Lid for a robot vacuum's pull-out dust container. Origin: floor under the robot's centre, x rearward, z up.

The container's rim is at z 52.8: front x 74.9, sides y ±106.6, rear arc radius 164.6. From x 105.3 the arc runs on outward as the body's corners. Ribs above start at z 70.4.

Hinge: 2 mm pins at x 77.5, z 56.8, in lugs 4 wide at y ±102.2; open past 110°. Catch: a sprung tongue at x 143.4, whose barbs (y ±8 to ±11) hook 0.8 rearward over z 67; a thumb presses it forward. A latch tray, y ±14, lies behind x 148.5.

The filter's frame, x 83 to 127, y ±65, top z 61, must be held down. Foam 2 thick surrounds it on the rim's level, out to x 76.3 and 134.1, y ±75.6. Air leaves forward at y -68.5 to -33.5, z 53.1 to 66.5. Pump contacts: y 81 to 95, to z 59; pump behind, to z 66.

100,000 a year.

The lid is a shell in moulded ABS with a 2 mm roof. Its top at z 70.2 just passes under the ribs.

Inside, a second wall stands on the foam and squeezes it from 2 to 1.4 mm, so that no air is drawn in from outside. Seven thin fins, 10 to 12 mm long, reach down to z 61 and hold the frame. They leave the room above the filter open.

The front wall has an opening for the air and windows for lugs and contacts. The lid turns on the pins with 2.2 mm holes, each formed by a side pin in the tool. The lower front edge is cut back, so the lid swings to about 116° before it rests on the rim.

At the rear a notch, 28.8 mm wide, clears the latch tray and lets a thumb in. On either side of it a ledge at z 67 takes the barbs. The sprue is on the roof, which the robot's top hides in use.

CAD program (CadQuery, mm):

```python
"""Bin lid. Hinged at its front edge. A thumb in its rear notch presses the catch off the two ledges."""

import math
import cadquery as cq

DRAFT = 0.6  # least draft of the mouldings
BODY_R = 165
SHOULDER_R = 164.3
SKIRT = 21.5
SHOULDER = 74.5
SIDE_DRAFT = math.degrees(math.atan((BODY_R - SHOULDER_R) / (SHOULDER - SKIRT)))
FAN_Y = -51
DUCT_R = 19.5
OUTLET_HIGH = 66.5
BIN_X = 74.5
BIN_Y = 107
WING_X = 105.3
BIN_SPLIT = 52.8
BIN_TOP = 70.2
DUST_X = 132.5
DUST_Y = 74
LID_WALL = 2
FILTER_X, FILTER_Y, FILTER_TOP = (83, 127), 65, 61
CONTACT_Y = 88
LID_SEAT = BIN_SPLIT + 1.4
HINGE_X = 77.5
HINGE_Z = 56.8
HINGE_Y = 102.2
HINGE_W = 4
HINGE_NOTCH = 62
HINGE_HOLES = (1.97, 2.2)
FILTER_FINS = (-20, 20, 60)
CATCH_X = 143.4
CATCH_Y = (8, 11)
CATCH_Z = 67
LATCH_X = 148.5
LATCH_Y = 14
BIN_TAPER = (BIN_SPLIT - SKIRT) * math.tan(math.radians(SIDE_DRAFT))


def block(x0, x1, y0, y1, start, end, draft=DRAFT):
    """A rectangle extruded from start to end; it narrows that way by the draft."""
    if draft < 0:
        grow = abs(end - start) * math.tan(math.radians(-draft))
        return block(x0 - grow, x1 + grow, y0 - grow, y1 + grow, end, start, -draft)
    return (
        cq.Workplane("XY", origin=((x0 + x1) / 2, (y0 + y1) / 2, start))
        .rect(x1 - x0, y1 - y0)
        .extrude(end - start, taper=draft)
    )


def profile(points, y0, y1):
    """An outline in x and z, extruded from y0 to y1."""
    return cq.Workplane("XZ", origin=(0, y1, 0)).polyline(points).close().extrude(y1 - y0)


def cone(r0, r1, z0, z1):
    return cq.Workplane(obj=cq.Solid.makeCone(r0, r1, z1 - z0, cq.Vector(0, 0, z0)))


def both(solid):
    """The solid on the right and on the left side."""
    return solid.union(solid.mirror("XZ", (0, 0, 0)))


def wall_r(z, inset=0):
    """Radius of the body's drafted side at a height."""
    return BODY_R - inset - (z - SKIRT) * math.tan(math.radians(SIDE_DRAFT))


rim, roof, front, notch = BIN_TAPER, BIN_TOP - LID_WALL, BIN_X + BIN_TAPER, LATCH_Y + 0.4
ledge_low, side_wall = CATCH_Z - 2.6, BIN_Y - rim - LID_WALL
ledge = [(CATCH_X + 0.1, CATCH_Z), (CATCH_X + 1, ledge_low), (LATCH_X - 1.6, ledge_low), (LATCH_X - 1.5, CATCH_Z)]
heel = [
    (front - 1, LID_SEAT + 1.9),
    (front + 0.9, LID_SEAT),
    (HINGE_X + 1.4, LID_SEAT),
    (HINGE_X + 1.6, BIN_SPLIT),
    (front - 1, BIN_SPLIT),
]

# lid with its wings, inside the body's round side
drum = cone(wall_r(BIN_SPLIT), wall_r(BIN_TOP), BIN_SPLIT, BIN_TOP).faces("<Z").edges().chamfer(0.25)
wing_r = wall_r(BIN_SPLIT, 1.9)
wing_lean = wall_r(BIN_SPLIT) - wall_r(BIN_TOP)
lid = (
    block(WING_X, 170, -170, 170, BIN_SPLIT, BIN_TOP, SIDE_DRAFT)
    .cut(cone(wing_r, wing_r + wing_lean, BIN_SPLIT, BIN_TOP))
    .union(block(front, 170, -BIN_Y + rim, BIN_Y - rim, BIN_SPLIT, BIN_TOP, SIDE_DRAFT))
    .intersect(drum)
)
lid_room = block(front + LID_WALL, 170, -side_wall, side_wall, BIN_SPLIT, roof, SIDE_DRAFT).intersect(
    cone(wall_r(BIN_SPLIT, LID_WALL), wall_r(roof, LID_WALL), BIN_SPLIT, roof)
)
lid = lid.cut(lid_room)

# wall around the clean side of the filter
plenum = block(BIN_X + 4.2, DUST_X, -DUST_Y, DUST_Y, roof, LID_SEAT, -DRAFT)
lid = lid.union(
    block(BIN_X + 1.7, DUST_X + 1.6, -DUST_Y - 1.6, DUST_Y + 1.6, roof, LID_SEAT).cut(plenum)
)

# they hold the filter's frame down, and lie along the air's way
for x in (FILTER_X[0] + 0.8, FILTER_X[1] - 0.8):
    for y in FILTER_FINS:
        lid = lid.union(block(x - 0.7, x + 0.7, y - 5, y + 5, roof, FILTER_TOP))
middle = sum(FILTER_X) / 2
lid = lid.union(block(middle - 0.7, middle + 0.7, -DUST_Y - 1, 2 - FILTER_Y, roof, FILTER_TOP))

# thumb notch and the catch's ledges
lid = (
    lid.union(both(block(DUST_X + 1, CATCH_X + 2, notch + 0.4, notch + 1.6, roof, ledge_low + 0.4)))
    .union(both(block(CATCH_X + 0.1, LATCH_X - 1.5, notch - 0.3, notch + 2, CATCH_Z, roof, -DRAFT)))
    .cut(block(CATCH_X - 3, 170, -notch, notch, BIN_TOP, BIN_SPLIT))
    .union(both(profile(ledge, CATCH_Y[0] - 0.4, notch + 2)))
)

# outlet, windows for the contacts and the hinge's lugs, room to swing, lead-in, and the holes of the hinge pins
lead_in = [(front - 1, BIN_TOP - 2.4), (front + 2.4, BIN_TOP + 1), (front - 1, BIN_TOP + 1)]
pin_hole = (
    cq.Workplane("XZ", origin=(HINGE_X, BIN_Y, HINGE_Z))
    .circle(HINGE_HOLES[1] / 2)
    .extrude(BIN_Y - HINGE_Y)
)
lid = (
    lid.cut(block(BIN_X - 1, BIN_X + 6, FAN_Y - DUCT_R + 2, FAN_Y + DUCT_R - 2, BIN_SPLIT, OUTLET_HIGH))
    .cut(block(BIN_X - 1, BIN_X + 4, CONTACT_Y - 7.2, CONTACT_Y + 7.2, BIN_SPLIT, HINGE_NOTCH, SIDE_DRAFT))
    .cut(both(block(BIN_X - 1, BIN_X + 4, HINGE_Y - HINGE_W / 2 - 0.4, side_wall, BIN_SPLIT, HINGE_NOTCH, SIDE_DRAFT)))
    .cut(profile(heel, -BIN_Y, BIN_Y))
    .cut(profile(lead_in, -BIN_Y, BIN_Y))
    .cut(both(pin_hole))
)

result = lid
```
